Buyers and inspectors look for the machine's name on its tail. We need the plate that carries it, readable from a few metres and exchangeable when it has been scraped. It sits on the upright 3 mm steel panel above the cooling grille. Measure from the midpoint between its two M5 blind nuts, which are 92 mm either side on a level line and flush with the panel. The grille's opening begins 36 mm below that line, and the panel starts to bend forward about 36 mm above it. The panel ends 187 mm either side. Rain, dust, hose water and the odd brush against a wall are all it has to stand. Number needed: 200 a year.

A sign needs area and a flat face. The panel leaves a band 72 mm high, and I use 52 mm of it, so 10 mm of panel shows above and below as a border. The width of 212 mm puts each screw's centre 14 mm from the plate's end.

It is 3 mm DC01, laser-cut and painted. That thickness stays flat between screws 184 mm apart and can be straightened after a knock, where a thin foil would tear. The corners have an 8 mm radius, so they don't catch on clothing or hoses. Two 5.5 mm holes clear the M5 screws, and with nothing else holding it the plate is changed in a minute. The lettering goes on the paint, so the metal is the same for every machine.

The model, in CadQuery:

```python
"""Type plate."""

import cadquery as cq

CLEAR = {3: 3.2, 4: 4.5, 5: 5.5, 6: 6.6, 8: 9, 10: 11, 12: 13.5, 16: 17.5}
COVER_T = 3
BADGE_SCREWS = [(-92, 0), (92, 0)]

result = (
    cq.Workplane("XY")
    .box(212, 52, COVER_T, centered=(True, True, False))
    .edges("|Z")
    .fillet(8)
    .cut(cq.Workplane("XY").pushPoints(BADGE_SCREWS).circle(CLEAR[5] / 2).extrude(COVER_T))
)
```
